Rear half of a toy robot's housing, 20,000 a year; it must survive a 0.7 m fall. Datum: x from the middle, y back from the face, z up from the underside. The housing ends at x ±30, y 36, z 120.

- Front half: meets at y 12; ST2.2 screws at x ±19.5, z 66 and 102 also clamp a board whose back is at y 12.
- Gear covers: fill everything beyond x ±24 below z 53; screws at (y 32.8, z 50.6) and (29.5, 5.8), 1.8 mm peg at (33.2, 5.8).
- Motor carriers: x ±14.7 to ±16.5.
- Three AA cells: upright, 14.7 pitch, y 26.1, on 12 mm contacts with 1.15 mm plus buttons. Reversed cells must stay dead.
- Lid: 1.6 thick, M2 insert at (x 19, z 114).
- USB socket: 13.6 x 4.7, z 24.
- Sensor insert, in the front half's top edge: x ±17, back at y 9.5; 3.8 mm LED spacers stand out behind it at x ±13.4, z 116.6.
- Rivets, 7 mm, recess 9 x 1.5, gripping 4.4: sides (y 18, 30; z 66 to 114 by 12), top (x 0, ±12; y 18, 30), back (x ±12; z 18, 30), underside (x ±6, y 24).
- Small rivets, 4 mm, recess 5.2 x 1.2: top (x ±6, ±18; y 24), back (x ±18; z 24).

Falls and repeated riveting call for polycarbonate, and 20,000 a year with this much detail for an injection mould. The general wall is 2 mm. Where rivets go in, it is thickened to about 4.4 mm, so that a rivet's barb catches behind it. Polycarbonate cracks from sharp inner corners in a fall, so radii of at least 0.5 mm run where the walls, the bay and the standoffs meet. The ribs and screw bosses beside the motor carriers and the notches for the gear covers stay sharp, as those parts leave 0.2 mm or less there. So do the feet of the two 5 mm skirts under the bay floor, of the boss for the lid's insert and of the lips, the corners of the USB window, the edges of the thickened fields and the small steps in and under the bay. These are the weak spots left in a fall.

The battery bay opens straight out of the back and widens by 0.5° a side, so the mould's cavity forms it without a slide. Its walls are 1.4 to 1.5 mm. Shoulders in front of the contacts stand 1.7 mm off the end walls, 0.55 mm above a plus button. A cell's nub passes the 6.6 mm gap between them; its flat end does not.

Four 7 mm standoffs under the bay floor press the board against the front half, so the same screws close the housing and hold the board. Lips 1.2 mm thick locate the front half. Ribs at x ±14.5 stop the motor carriers from moving inward. The USB socket's rim is sunk 1 mm, so plates still lie flat on the back, and it takes the place of the middle rivet sockets.

CAD program (FreeCAD, mm):

```python
"""Rear shell."""

import math
import FreeCAD as App
import Part
from FreeCAD import Vector

SIDES = (1, -1)
DRAFT = 0.5
PILOT_D, CLEAR_D, HEAD_ROOM_D = 1.8, 2.4, 4.8  # holes for ST2.2 tapping screws
PITCH = 12
HOLE_D, RECESS_D, RECESS_H = 7, 9, 1.5
SMALL_D, SMALL_RECESS_D, SMALL_RECESS_H = 4, 5.2, 1.2  # for rivets of the 6 mm system
LEAD_IN, MOUTH_BREAK = 0.3, 0.2
SKID_RIVETS = [(-6, 24), (6, 24)]
BODY_W, BODY_D, BODY_H, BODY_R, BODY_EDGE_R = 60, 36, 120, 4.5, 0.9
WALL, PAD_T, SIDE_T = 2, 4.4, 4.25
INNER_R, ROOT_SINK = 0.5, 0.02  # polycarbonate cracks from sharp inner corners; a rounded foot begins this deep in its wall
SEAM_Y, WAIST_Z, WAIST_X = 12, 53, 24
LIP_T, LIP_H, LIP_PLAY = 1.2, 1.2, 0.1
SOCKET_X = (-PITCH, 0, PITCH)
SMALL_X = tuple(k * PITCH / 2 for k in (-3, -1, 1, 3))
LOWER_ROWS, LOWER_SMALL_ROWS = (18, 30), (12, 24)
UPPER_ROWS, UPPER_SMALL_ROWS = (66, 78, 90), (60, 72, 84, 96)
EYE_Z = 102
SIDE_ROWS = (66, 78, 90, 102, 114)
TOP_ROWS, TOP_SMALL_Y, TOP_PAD_Y = (18, 30), 24, 13.3
PAD_X = 21.5
LOWER_PAD = (8.7, 35.3)
INSERT_W = 34
INSERT_D = 9.5
INSERT_PLAY = 0.1
LENS_X = 13.4
LENS_ROWS = (116.6, 111.1)
RIB_T = 1.4
RIB_H = 1.6
COVER_SCREWS_TOP, COVER_SCREWS_LOW = (14.8, 50.6), (11.5, 5.8)  # from the middle of the depth, and height
COVER_BOSS_W = 4.5
COVER_PEG_U, COVER_PEG_D, COVER_PEG_L, PEG_PLAY = 15.2, 1.8, 2.5, 0.1  # beside each lower screw, one into each shell
SHELL_SCREWS = [(x, z) for z in (66, 102) for x in (19.5, -19.5)]
STANDOFF_D = 7
SHELL_SCREW_Y = 14.5
GUARD_PLAY = 0.1
SKIRT_X = (21.7, 22.9)
USB_BODY = (13.6, 4.7, 7.5)
USB_RIM = 1
USB_RIM_R = 1.5
USB_PLAY = 0.1
USB_Y, USB_Z = BODY_D - USB_RIM, sum(LOWER_ROWS) / 2  # its rim is sunk, so that plates lie flat on the back, and a plug passes over the wheel axle behind the housing
LED_FLANGE_D = 3.8
CELL_PITCH = 14.7
CELL_Y = 26.1
BAY_W, BAY_Z, BAY_FLOOR_Y, BAY_WALL = 44.4, (56, 110.7), 18.7, 1.5
LID_T = 1.6
LID_PLAY = 0.15
LID_SCREW = (19, 114)
LID_EAR_W = 6.4
LID_BOSS = (6, 8.5)  # wide, and deep from the back
RETAINER = (4, 1.6, 0.5)  # the thread is turned through this washer once; it then lies on the waist and keeps the screw on the lid
LID_INSERT_D = 3
LID_INSERT_HOLE_L = 5
NAIL_NOTCH = (8, 1.4, 1.9)  # wide, high, deep
HOOK_W = 4
CONTACT_W = 12
CONTACT_PLAY = 0.1
TAB_W = 2.5
TAB_SLOT = (-0.4, 0.6)
CLIP_H, CLIP_T, CLIP_SLOT = 9, 1.2, 0.5
NUB_GAP, COIL_GAP = 6.6, 9  # the clips stand 0.5 proud of a plus button, so that only a cell's nub (5.5 at most) reaches it
SIGN_L, SIGN_W, SIGN_H, SIGN_OFF = 5, 1, 0.3, 17
OUTPUT_Y = 18
CARRIER_Z, CARRIER_T, CARRIER_PLAY = 14.7, 1.8, 0.2
RUN_PLAY = 0.2

FRONT, BACK, UP = Vector(0, -1, 0), Vector(0, 1, 0), Vector(0, 0, 1)
INNER_X = BODY_W / 2 - SIDE_T


def lean(depth):
    """What the draft takes off a wall over this depth."""
    return depth * math.tan(math.radians(DRAFT))


CONTACT_FOOT = CELL_Y - BAY_FLOOR_Y - CONTACT_W / 2


def slab(x0, x1, z0, z1, y, depth, taper=0):
    """A block from a rectangle at y, toward the back (depth > 0) or the face (depth < 0)."""
    (x0, x1), (z0, z1) = sorted((x0, x1)), sorted((z0, z1))
    d = abs(depth) * math.tan(math.radians(taper))
    ends = [(y, x0, x1, z0, z1), (y + depth, x0 + d, x1 - d, z0 + d, z1 - d)]
    (ya, xa0, xa1, za0, za1), (yb, xb0, xb1, zb0, zb1) = sorted(ends)
    return Part.makeWedge(xa0, ya, za0, zb0, xb0, xa1, yb, za1, zb1, xb1)


def rounded(x0, x1, z0, z1, y, low_r, high_r):
    """The outline of a rectangle at y, with radii at its lower and upper corners."""
    k = 1 - math.sqrt(0.5)
    corners = []
    for x, z, sx, sz, r in ((x0, z0, 1, 1, low_r), (x1, z0, -1, 1, low_r), (x1, z1, -1, -1, high_r), (x0, z1, 1, -1, high_r)):
        start, end = Vector(x, y, z + sz * r), Vector(x + sx * r, y, z)
        if sx * sz < 0:
            start, end = end, start
        corners.append((r, start, Vector(x + sx * r * k, y, z + sz * r * k), end))
    edges = []
    for i, (r, start, middle, end) in enumerate(corners):
        if r:
            edges.append(Part.Arc(start, middle, end).toShape())
        edges.append(Part.LineSegment(end, corners[(i + 1) % 4][1]).toShape())
    return Part.Wire(edges)


def rounded_slab(x0, x1, z0, z1, y, depth, low_r, high_r):
    """A drafted block with rounded corners."""
    d = lean(abs(depth))
    near = rounded(x0, x1, z0, z1, y, low_r, high_r)
    far = rounded(x0 + d, x1 - d, z0 + d, z1 - d, y + depth, low_r and low_r - d, high_r and high_r - d)
    return Part.makeLoft([near, far], True, True)


def end_face(solid, way):
    """The outermost face toward the front (way = -1) or the back (1)."""
    return max(solid.Faces, key=lambda f: way * f.CenterOfMass.y)


def turned(profile):
    """A body of revolution about z, from (radius, z) corners."""
    points = [Vector(r, 0, z) for r, z in profile]
    return Part.Face(Part.makePolygon(points + points[:1])).revolve(Vector(0, 0, 0), UP, 360)


def socket_hole(small=False, out=1):
    """The room of a rivet socket in a wall whose outside lies at z = 0."""
    r, big, deep = (SMALL_D / 2, SMALL_RECESS_D / 2, SMALL_RECESS_H) if small else (HOLE_D / 2, RECESS_D / 2, RECESS_H)
    end = PAD_T + 0.3
    return turned([(0, -end), (r - lean(end), -end), (r, -deep - LEAD_IN), (r + LEAD_IN, -deep), (big, -deep), (big, out), (0, out)])


def blind_hole(d, deep, lead=LEAD_IN, out=1):
    """The room of a plain hole with a lead-in, in a face at z = 0."""
    return turned([(0, -deep), (d / 2, -deep), (d / 2, -lead), (d / 2 + lead, 0), (d / 2 + lead, out), (0, out)])


def wall_places(points, normal):
    return [App.Placement(Vector(*p), App.Rotation(UP, normal)).toMatrix() for p in points]


def shell_room(way):
    """The room in a shell, from the seam toward the face (way = -1) or the back (1), with rounded corners."""
    depth = (BODY_D - SEAM_Y if way > 0 else SEAM_Y) - WALL
    corner = 2 * INNER_R  # the draft takes some of it
    room = rounded_slab(-INNER_X, INNER_X, WALL, BODY_H - WALL + 0.1, SEAM_Y, way * depth, corner, corner)
    return room.makeFillet(INNER_R, end_face(room, way).Edges)


def waist(side):
    """The notch in the shells that a gear cover fills."""
    notch = slab(-BODY_D - PITCH, BODY_D + PITCH, -PITCH, WAIST_Z, WAIST_X, 2 * PITCH, -DRAFT)
    return notch.rotated(Vector(0, 0, 0), UP, -90 * side)


def cover_boss(way, side, u, z):
    """A boss for a screw of the gear cover, standing on the face or the back."""
    boss = slab(side * (CARRIER_Z + CARRIER_T + CARRIER_PLAY), side * (WAIST_X + 1), z - COVER_BOSS_W / 2, z + COVER_BOSS_W / 2,
                OUTPUT_Y + way * (BODY_D / 2 - WALL), -way * (BODY_D / 2 - WALL - u + COVER_BOSS_W / 2), DRAFT)
    crown = sorted(end_face(boss, -way).Edges, key=lambda e: e.CenterOfMass.z)
    return boss.makeFillet(WALL, [crown[0], crown[-1]])


def shell_tub(way):
    """What both shells share: walls, the lower socket field, ribs for the gear carriers and bosses for the gear covers."""
    face = BODY_D if way > 0 else 0
    floor, rib = face - way * WALL, CARRIER_Z - CARRIER_PLAY
    tub = rounded_slab(-BODY_W / 2, BODY_W / 2, 0, BODY_H, SEAM_Y, face - SEAM_Y, 0, BODY_R)
    tub = tub.makeFillet(BODY_EDGE_R, end_face(tub, way).Edges)
    tub = tub.cut(shell_room(way))
    parts = [slab(-PAD_X, PAD_X, *LOWER_PAD, floor, -way * (PAD_T - WALL))]
    for s in SIDES:
        for z0, z1 in ((WALL / 2, LOWER_PAD[0]), (LOWER_PAD[1], WAIST_Z)):
            parts.append(slab(s * (rib - RIB_T), s * rib, z0, z1, floor, -way * RIB_H))
    parts += [cover_boss(way, s, u, z) for s in SIDES for u, z in (COVER_SCREWS_TOP, COVER_SCREWS_LOW)]
    tub = tub.fuse(parts).removeSplitter()
    return tub.cut([waist(s) for s in SIDES]).removeSplitter()


def screw_pilot(deep, out=1):
    return turned([(0, -deep), (PILOT_D / 2 - lean(deep), -deep), (PILOT_D / 2, -LEAD_IN), (PILOT_D / 2 + LEAD_IN, 0), (PILOT_D / 2 + LEAD_IN, out), (0, out)])


def face_sockets(way):
    """The sockets in the face (way = -1) or the back (1), where the USB socket takes the middle of the field."""
    large = [(x, z) for x in SOCKET_X for z in LOWER_ROWS + UPPER_ROWS * (way < 0)] + [(s * PITCH, EYE_Z) for s in SIDES if way < 0]
    small = [(x, z) for x in SMALL_X for z in (LOWER_SMALL_ROWS + UPPER_SMALL_ROWS if way < 0 else LOWER_SMALL_ROWS[1:])]
    y = BODY_D if way > 0 else 0
    return [socket_hole(fine).transformed(place) for fine, points in ((False, large), (True, small))
            for place in wall_places([(x, y, z) for x, z in points if way < 0 or abs(x) > USB_BODY[0] / 2], Vector(0, way, 0))]


def side_holes(way, side):
    """Sockets, and holes for the gear cover's screws and peg, in one side of a shell."""
    columns = TOP_ROWS if way > 0 else [PITCH / 2]
    sockets = [(side * BODY_W / 2, y, z) for y in columns for z in SIDE_ROWS]
    screws = [(side * WAIST_X, OUTPUT_Y + way * u, z) for u, z in (COVER_SCREWS_TOP, COVER_SCREWS_LOW)]
    pegs, peg_hole = [(side * WAIST_X, OUTPUT_Y + way * COVER_PEG_U, COVER_SCREWS_LOW[1])], blind_hole(COVER_PEG_D + PEG_PLAY, COVER_PEG_L + 0.5)
    return [tool.transformed(place)
            for tool, points in ((socket_hole(), sockets), (screw_pilot(WAIST_X - CARRIER_Z - CARRIER_T), screws), (peg_hole, pegs))
            for place in wall_places(points, Vector(side, 0, 0))]


def top_sockets():
    large, small = [(x, y, BODY_H) for x in SOCKET_X for y in TOP_ROWS], [(x, TOP_SMALL_Y, BODY_H) for x in SMALL_X]
    return [socket_hole(fine).transformed(place) for fine, points in ((False, large), (True, small)) for place in wall_places(points, UP)]


def bottom_sockets():
    return [socket_hole().transformed(place) for place in wall_places([(x, y, 0) for x, y in SKID_RIVETS], Vector(0, 0, -1))]


def bay_block():
    """The outside of the bay, and the standoffs on it, each with a radius round its foot; a root in the back wall carries the bay's."""
    back, foot, root = BAY_FLOOR_Y - BAY_WALL, BODY_D - WALL + ROOT_SINK, 1.5 * INNER_R
    wide, low, high = BAY_W / 2 + BAY_WALL, BAY_Z[0] - BAY_WALL - 0.1, BAY_Z[1] + BAY_WALL + 0.1
    block = slab(-wide - root, wide + root, low - root, high + root, foot, WALL / 2)
    parts = [rounded_slab(-wide, wide, low, high, foot, back - foot, 2 * INNER_R, 2 * INNER_R)]
    tall = back - SEAM_Y
    parts += [Part.makeCone(STANDOFF_D / 2, STANDOFF_D / 2 - lean(tall), tall, Vector(x, back, z), FRONT) for x, z in SHELL_SCREWS]
    block = block.fuse(parts).removeSplitter()
    feet = [edge for face in block.Faces for wire in face.Wires if not wire.isSame(face.OuterWire) for edge in wire.Edges]
    return block.makeFillet(INNER_R, feet)


def bay_room():
    """The pocket for the cells, drafted from its floor to beyond the back, and rounded along its sides."""
    room = slab(-BAY_W / 2, BAY_W / 2, *BAY_Z, BAY_FLOOR_Y, BODY_D - BAY_FLOOR_Y + 1, -DRAFT)
    sides = sorted(end_face(room, -1).Edges, key=lambda e: e.CenterOfMass.x)
    return room.makeFillet(INNER_R, [sides[0], sides[-1]])


def lid_ear(play):
    x, z = LID_SCREW
    y, r, low = BODY_D - LID_T, LID_EAR_W / 2 + play, BAY_Z[1] - 1
    left, right = Vector(x - r, y, z), Vector(x + r, y, z)
    sides = Part.makePolygon([left, Vector(x - r, y, low), Vector(x + r, y, low), right])
    top = Part.Arc(right, Vector(x, y, z + r), left).toShape()
    return Part.Face(Part.Wire(sides.Edges + [top])).extrude(BACK * LID_T)


def bay_screw_wells():
    deep = BAY_FLOOR_Y - SHELL_SCREW_Y + 0.1
    return [Part.makeCone(HEAD_ROOM_D / 2, HEAD_ROOM_D / 2 + lean(deep), deep, Vector(x, SHELL_SCREW_Y, z), BACK) for x, z in SHELL_SCREWS]


def contact_clips(up):
    """What holds the contacts on the bay's lower (up = 1) or upper end wall, as (x, off the wall): posts at the edges of the plates, and clips before them."""
    wall, face, edge = BAY_W / 2 + 0.5, CLIP_SLOT + CLIP_T, CONTACT_W / 2 + CONTACT_PLAY
    ends = [-wall]
    for cell in (-1, 0, 1):
        half = (NUB_GAP if plus_down(cell) == (up > 0) else COIL_GAP) / 2
        ends += [cell * CELL_PITCH - half, cell * CELL_PITCH + half]
    ends.append(wall)
    clips = [(x0, x1, CLIP_SLOT, face) for x0, x1 in zip(ends[::2], ends[1::2])]
    posts = [(-wall, -CELL_PITCH - edge), (up * edge, up * (CELL_PITCH - edge)), (CELL_PITCH + edge, wall)]  # the middle one parts the single plate from the bridge
    return clips + [(x0, x1, -0.3, face) for x0, x1 in posts]


def plus_down(cell):
    """The outer cells stand on their plus poles, so that the lead to the fuse is short and lies furthest from the sockets."""
    return cell != 0


def polarity_signs():
    signs = []
    for cell in (-1, 0, 1):
        for end, up in zip(BAY_Z, SIDES):
            x, z = cell * CELL_PITCH, end + up * SIGN_OFF
            signs.append(slab(x - SIGN_L / 2, x + SIGN_L / 2, z - SIGN_W / 2, z + SIGN_W / 2, BAY_FLOOR_Y, -SIGN_H))
            if plus_down(cell) == (up > 0):
                signs.append(slab(x - SIGN_W / 2, x + SIGN_W / 2, z - SIGN_L / 2, z + SIGN_L / 2, BAY_FLOOR_Y, -SIGN_H))
    return signs


def make_rear_shell():
    floor, bay_back = BODY_D - WALL, BAY_FLOOR_Y - BAY_WALL
    lid_seat, (lid_x, lid_z), (notch_w, notch_h, notch_d) = BODY_D - LID_T, LID_SCREW, NAIL_NOTCH
    shell = shell_tub(1)
    pad = PAD_T + lean(BODY_D - SEAM_Y) - 0.2
    foot = CARRIER_Z - CARRIER_PLAY - RIB_T
    shell = shell.fuse([
        slab(-PAD_X, PAD_X, BODY_H - pad, BODY_H - WALL / 2, floor, TOP_PAD_Y - floor, DRAFT),
        slab(-foot, foot, WALL / 2, pad, floor, SEAM_Y - floor, DRAFT),
    ]).removeSplitter()
    near = INNER_R - ROOT_SINK
    for z, up, half in ((pad, 1, foot), (BODY_H - pad, -1, PAD_X)):  # a radius where the thick underside and top meet the back
        reach = half - INNER_R
        corner = slab(-reach, reach, z - up * INNER_R, z + up * near, floor - near, near + INNER_R)
        corner = corner.cut(Part.makeCylinder(INNER_R, 2 * reach, Vector(-reach, floor - near, z + up * near), Vector(1, 0, 0)))
        shell = shell.fuse(corner).removeSplitter()

    # lips that locate the front shell, and the tongue behind the sensor insert
    lips = [slab(s * INNER_X, s * (INNER_X + LIP_T), WAIST_Z + 1, SIDE_ROWS[-1] - 1, SEAM_Y, -LIP_H) for s in SIDES]
    lips.append(slab(1 - foot, foot - 1, WALL + LIP_PLAY, WALL + LIP_PLAY + LIP_T, SEAM_Y, -LIP_H))
    lips.append(slab(-INSERT_W / 2, INSERT_W / 2, BODY_H - WALL + 0.1, BODY_H, SEAM_Y, INSERT_D + INSERT_PLAY - SEAM_Y))
    shell = shell.fuse(lips).removeSplitter()
    # room for the spacers of the upper lenses
    shell = shell.cut([Part.makeCylinder(LED_FLANGE_D / 2 + LEAD_IN, SEAM_Y - INSERT_D, Vector(s * LENS_X, SEAM_Y, LENS_ROWS[0]), FRONT) for s in SIDES])

    # battery bay with the standoffs that clamp the board, skirts that screen it from the side sockets, and the boss for the lid's insert
    shell = shell.fuse(bay_block()).removeSplitter()
    parts = [slab(s * SKIRT_X[0], s * SKIRT_X[1], *BAY_Z, bay_back, SEAM_Y + GUARD_PLAY - bay_back, DRAFT) for s in SIDES]
    parts.append(slab(lid_x - LID_BOSS[0] / 2, lid_x + LID_BOSS[0] / 2, BAY_Z[1] + 1, BODY_H - WALL, floor, WALL - LID_BOSS[1], DRAFT))
    parts.append(slab(lid_x - LID_EAR_W / 2 - 1.2, lid_x + LID_EAR_W / 2 + 1.2, BAY_Z[1] + 1, BODY_H - WALL, floor, -0.6))
    parts.append(slab(-notch_w / 2 - BAY_WALL, notch_w / 2 + BAY_WALL, BAY_Z[1] + 1, BAY_Z[1] + notch_h + BAY_WALL, floor, -BAY_WALL))
    shell = shell.fuse(parts).removeSplitter()
    shell = shell.cut(bay_room())
    shell = shell.cut(slab(-notch_w / 2, notch_w / 2, BAY_Z[1] - 1, BAY_Z[1] + notch_h, BODY_D, -notch_d))
    shell = shell.cut(polarity_signs())
    shell = shell.cut(bay_screw_wells())
    shell = shell.cut([Part.makeCylinder(CLEAR_D / 2, 2 * WALL, Vector(x, SHELL_SCREW_Y - 2 * WALL, z), BACK) for x, z in SHELL_SCREWS])
    shell = shell.cut(lid_ear(LID_PLAY))
    for hole, y in ((blind_hole(RETAINER[0] + RUN_PLAY, RETAINER[2], 0.1), lid_seat),
                    (blind_hole(LID_INSERT_D, LID_INSERT_HOLE_L, MOUTH_BREAK, 0.1), lid_seat - RETAINER[2])):
        shell = shell.cut([hole.transformed(place) for place in wall_places([(lid_x, y, lid_z)], BACK)])
    shell = shell.removeSplitter()

    # each end wall: a plinth and clips for two contacts, ledges for the lid, and a slot for the single contact's tab
    for z, up in zip(BAY_Z, SIDES):
        deep = z + up * (CLIP_SLOT + CLIP_T)
        parts = [slab(-BAY_W / 2 - 0.5, BAY_W / 2 + 0.5, z - up * 0.3, deep, BAY_FLOOR_Y, CONTACT_FOOT)]
        for x0, x1, off0, off1 in contact_clips(up):
            parts.append(slab(x0, x1, z + up * off0, z + up * off1, BAY_FLOOR_Y, CLIP_H, DRAFT))
        for s in SIDES:
            parts.append(slab(s * (CELL_PITCH + CONTACT_W / 2 + CONTACT_PLAY + 0.05), s * (BAY_W / 2 + 0.6), z - up * 0.5, deep - up * 0.05,
                              BAY_FLOOR_Y, lid_seat - BAY_FLOOR_Y, DRAFT))
        shell = shell.fuse(parts).removeSplitter()
        shell = shell.cut(slab(up * CELL_PITCH - TAB_W / 2 - 0.2, up * CELL_PITCH + TAB_W / 2 + 0.2, z + up * TAB_SLOT[0], z + up * TAB_SLOT[1],
                               bay_back, BAY_WALL + CONTACT_FOOT))
    for s in SIDES:  # windows for the lid's hooks
        shell = shell.cut(slab(s * CELL_PITCH / 2 - HOOK_W / 2 - 0.3, s * CELL_PITCH / 2 + HOOK_W / 2 + 0.3,
                               BAY_Z[0] - 2 * BAY_WALL, BAY_Z[0] - lean(BODY_D - BAY_FLOOR_Y) + 0.05,
                               floor, bay_back - 1 - floor, -DRAFT))

    # the window for the USB socket, and room for its rim and its latches; the pad round it is cored out
    wide, high, rim = USB_BODY[0] / 2 + USB_PLAY, USB_BODY[1] / 2 + USB_PLAY, USB_RIM + USB_PLAY
    rim_r = USB_RIM_R + 2 * USB_PLAY
    rim_outline = rounded(-wide - rim, wide + rim, USB_Z - high - rim, USB_Z + high + rim, USB_Y, rim_r, rim_r)
    shell = shell.cut(Part.Face(rim_outline).extrude(BACK * USB_RIM))
    shell = shell.cut(slab(-wide, wide, USB_Z - high, USB_Z + high, USB_Y, -WALL))
    for room in ((-wide - WALL, wide + WALL, USB_Z - high, USB_Z + high), (-wide, wide, *LOWER_PAD)):
        shell = shell.cut(slab(*room, USB_Y - WALL, WALL - PAD_T))
    shell = shell.cut([*face_sockets(1), *side_holes(1, 1), *side_holes(1, -1), *top_sockets(), *bottom_sockets()])
    return shell.removeSplitter()


result = make_rear_shell()
Part.show(result)
```
